- Dark front piece of a cargo robot's upper shell; two depth cameras look out through it.
- All positions in mm from the floor under the robot's centre, front −y.
- Cameras: 66 × 18, three 7 mm lenses 22 apart. They look level and 35 degrees outward through (±130,−225,287), with their faces 4.5 behind those points.
- In front of each: a flat pane, 86 × 21 × 1.5.
- Shell opening: lower edge at z 264.5 to 268.5, rear ends at y −125. A tab of the shell rises in its middle to z 294, 142 wide at the top. The piece is glued to the opening's edges; nothing else holds it.
- Outside flush with the shell, whose outline, carried down to z 220, has half width 250 and its front at y −280; from there up it leans in 1.6 degrees. Below z 263, under this piece, the shell's own front recedes from that outline.
- A cover plate lies on top at z 307.5, starting 9 inside the outline.
- No load but knocks, indoors.
- Yearly need: 1,000.

The cameras look 35 degrees to each side, while the shell's face curves between them. Each therefore gets a pocket with a flat floor square to its view, so that a flat pane fits. The pocket widens outward, to keep its edges out of the picture.

Injection moulding in PC-ABS gives the curved face, the pockets and a 2.5 mm wall in one shot. The dark colour is in the plastic, so there is no paint to chip. The mould opens straight forward. The camera openings run in that same direction, although they pass through slanted floors, so they need no slides. Measured on the floor each is 68 × 13 mm: it clears the 51 mm row of lenses, and leaves 9 mm at the ends and 4 mm above and below for taping the pane.

Both cheeks are one piece, joined by a strip over the shell's tab. The top rim ends 11 mm inside the outline, so the cover plate overlaps it by 2 mm.

Every edge that meets the shell stands 0.3 mm back from the shell's opening. A part that filled the opening exactly would leave no gap for the glue or for the spread of two mouldings, so many pairs would jam or stand proud.

The part in FreeCAD (millimetres):

```python
"""Visor."""

import math
import FreeCAD as App
import Part
from FreeCAD import Vector

SIDES = (1, -1)  # the robot's left (+x), then its right
WALL = 2.5  # mouldings
BAND_PLAN = (250, (280, 290, 168, 335), (272, 300, 170, 470))
MID_Z = 221
MID_T = 4
MID_TOP = MID_Z + MID_T
STANDOFF_L = 80
BAND_Z = 220
BAND_LEAN = 1.6
BAND_EDGE = 301
BAND_BEVEL = 6
BAND_TOP = MID_TOP + STANDOFF_L + WALL
VISOR_LINE = [(-300, 268.5), (-147, 264.5, 10), (-125, 293), (-124, 330)]  # y, z
VISOR_TAB = [(99, 262), (71, 294, 10), (-71, 294, 10), (-99, 262)]  # x, z
VISOR_GAP = 0.3  # to the shell's opening, for glue and the spread of two mouldings
DEPTH_AT = (130, -225, 287)
DEPTH_TURN = 35
DEPTH_OPENING = (68, 13)
COVER_INSET = 10
VISOR_INSET = COVER_INSET + 1
FAR = 400


def tan(degrees):
    return math.tan(math.radians(degrees))


def polar(r, degrees):
    return r * math.cos(math.radians(degrees)), r * math.sin(math.radians(degrees))


def outline(axis, at, points):
    """A wire through corners (u, v) or (u, v, radius), across an axis at a coordinate."""
    corners, stops = [Vector(*p[:2]) for p in points], []
    for k, (corner, point) in enumerate(zip(corners, points)):
        a = (corners[k - 1] - corner).normalize()
        b = (corners[(k + 1) % len(corners)] - corner).normalize()
        r = point[2] if len(point) > 2 else 0
        if r:
            half = math.acos(max(-1, a.dot(b))) / 2
            middle = corner + (a + b).normalize() * (r / math.sin(half) - r)
            stops.append((corner + a * (r / math.tan(half)), middle, corner + b * (r / math.tan(half))))
        else:
            stops.append((corner,))
    stops = [[ACROSS[axis](p.x, p.y, at) for p in stop] for stop in stops]
    edges = []
    for here, after in zip(stops, stops[1:] + stops[:1]):
        if len(here) == 3:
            edges.append(Part.Arc(*here).toShape())
        if (after[0] - here[-1]).Length > 1e-6:
            edges.append(Part.LineSegment(here[-1], after[0]).toShape())
    return Part.Wire(edges)


def oblong(w, h, r=0, x=0, y=0):
    return [(x + s * w / 2, y + t * h / 2, r) for s, t in ((-1, -1), (1, -1), (1, 1), (-1, 1))]


def stadium(w, h, x=0, y=0):
    """Corners of a slot, with a short flat at each end so that all slots loft alike."""
    return oblong(w, h, min(w, h) / 2 - 0.25, x, y)


def grown(points, by):
    """The corners of an outline that lies further out by a distance."""
    corners, out = [Vector(*p[:2]) for p in points], []
    turn = math.copysign(1, sum(a.cross(b).z for a, b in zip(corners, corners[1:] + corners[:1])))
    for k, (corner, point) in enumerate(zip(corners, points)):
        a = (corner - corners[k - 1]).normalize()
        b = (corners[(k + 1) % len(corners)] - corner).normalize()
        m, n = (Vector(d.y, -d.x, 0) * turn for d in (a, b))
        moved = corner + (m + n) * (by / (1 + m.dot(n)))
        r = point[2] if len(point) > 2 else 0
        out.append((moved.x, moved.y, max(r + by * math.copysign(1, a.cross(b).z * turn), 0.3) if r else 0))
    return out


ACROSS = {
    "x": lambda u, v, at: Vector(at, u, v),
    "y": lambda u, v, at: Vector(u, at, v),
    "z": lambda u, v, at: Vector(u, v, at),
}


def prism(axis, points, start, end):
    """An outline drawn across an axis, from one coordinate to another."""
    return Part.Face(outline(axis, start, points)).extrude(ACROSS[axis](0, 0, end - start))


def lofted(axis, *rows):
    """Straight flanks between outlines: each row is a coordinate and the corners there."""
    return Part.makeLoft([outline(axis, at, points) for at, points in rows], True, True)


def plan_arcs(plan, end):
    """Side, corner and end arc of a plan's quarter (end -1 the front, 1 the rear): centre, radius, first and last angle."""
    half, (length, r_end, r_corner, r_side) = plan[0], plan[1 if end < 0 else 2]
    a, b = Vector(0, length - r_end, 0), Vector(half - r_side, 0, 0)
    d, ra, rb = (b - a).Length, r_end - r_corner, r_side - r_corner
    e, along = (b - a) * (1 / d), (ra * ra - rb * rb + d * d) / (2 * d)
    across = Vector(-e.y, e.x, 0) * math.sqrt(ra * ra - along * along)
    c = max((a + e * along + across * s for s in SIDES), key=lambda p: p.x + p.y)
    first, second = (math.degrees(math.atan2((c - o).y, (c - o).x)) for o in (b, a))
    return [
        (Vector(o.x, end * o.y, 0), r, end * u, end * v)
        for o, r, u, v in ((b, r_side, 0, first), (c, r_corner, first, second), (a, r_end, second, 90))
    ]


def plan_wire(plan, inset, z=0):
    def over(arc):
        return [Vector(-p.x, p.y, z) for p in arc[::-1]]

    halves = []
    for end in (-1, 1):
        side, corner, nose = (
            [o + Vector(*polar(r - inset, u + (v - u) * f), z) for f in (0, 0.5, 1)]
            for o, r, u, v in plan_arcs(plan, end)
        )
        halves.append([side, corner, [nose[0], nose[2], over(nose)[2]], over(corner), over(side)])
    arcs = halves[1] + [arc[::-1] for arc in halves[0][::-1]]
    return Part.Wire([Part.Arc(*arc).toShape() for arc in arcs])


def plan_body(plan, rows):
    """A plan swept through rows of (z, inset)."""
    return Part.makeLoft([plan_wire(plan, inset, z) for z, inset in rows], True, True)


def band_inset(z, more=0):
    return more + (z - BAND_Z) * tan(BAND_LEAN)


def band_body(less):
    """The band as a solid with its top bevel."""
    start, edge, top = BAND_Z - 6, BAND_EDGE - 0.4 * less, BAND_TOP - less
    return plan_body(BAND_PLAN, [
        (start, band_inset(start, less)),
        (edge, band_inset(edge, less)),
        (top, band_inset(top, BAND_BEVEL + 0.45 * less)),
    ])


def visor_room(more=0):
    """What the visor takes of the band: two cheeks, joined over the grey tab in the middle."""
    room = prism("x", grown([*VISOR_LINE, (-300, 330)], more), -FAR, FAR)
    return room.cut(lofted("y", (-310, grown(VISOR_TAB, -0.5 - more)), (-110, grown(VISOR_TAB, 3 - more))))


def depth_place(side):
    """The floor of a visor pocket, looking out."""
    x, y, z = DEPTH_AT
    turn = App.Rotation(Vector(0, 0, 1), side * DEPTH_TURN) * App.Rotation(Vector(1, 0, 0), 90)
    return App.Placement(Vector(side * x, y, z), turn)


def depth_pockets(more):
    floor = [(-43, -12, 9), (43, -12, 9), (53, 12, 5), (-53, 12, 5)]
    mouth = [(-63, -17, 12), (63, -17, 12), (88, 14, 5), (-88, 14, 5)]
    pocket = lofted("z", (-more, grown(floor, 0.75 * more)), (24 - more, grown(mouth, 0.9 * more)))
    return [pocket.transformed(depth_place(s).toMatrix()) for s in SIDES]


def depth_openings():
    x, y, z = DEPTH_AT
    slots = [stadium(polar(DEPTH_OPENING[0], DEPTH_TURN)[0], DEPTH_OPENING[1], s * x, z) for s in SIDES]
    return [lofted("y", (y - 35, grown(slot, 0.6)), (y + 35, grown(slot, -0.6))) for slot in slots]


def visor_inside(less):
    return band_body(less).cut(depth_pockets(less))


visor = band_body(0)
visor = visor.cut([visor_inside(WALL), *depth_pockets(0)])
visor = visor.cut([plan_body(BAND_PLAN, [(BAND_EDGE + 3, VISOR_INSET), (330, VISOR_INSET)]), *depth_openings()])
visor = visor.common(plan_body(BAND_PLAN, [(BAND_Z, -1), (BAND_TOP - 1.1, -1), (BAND_TOP + 0.1, VISOR_INSET)]))  # draft on the top edge
visor = visor.common(visor_room(-VISOR_GAP))

result = visor.removeSplitter()
Part.show(result)
```
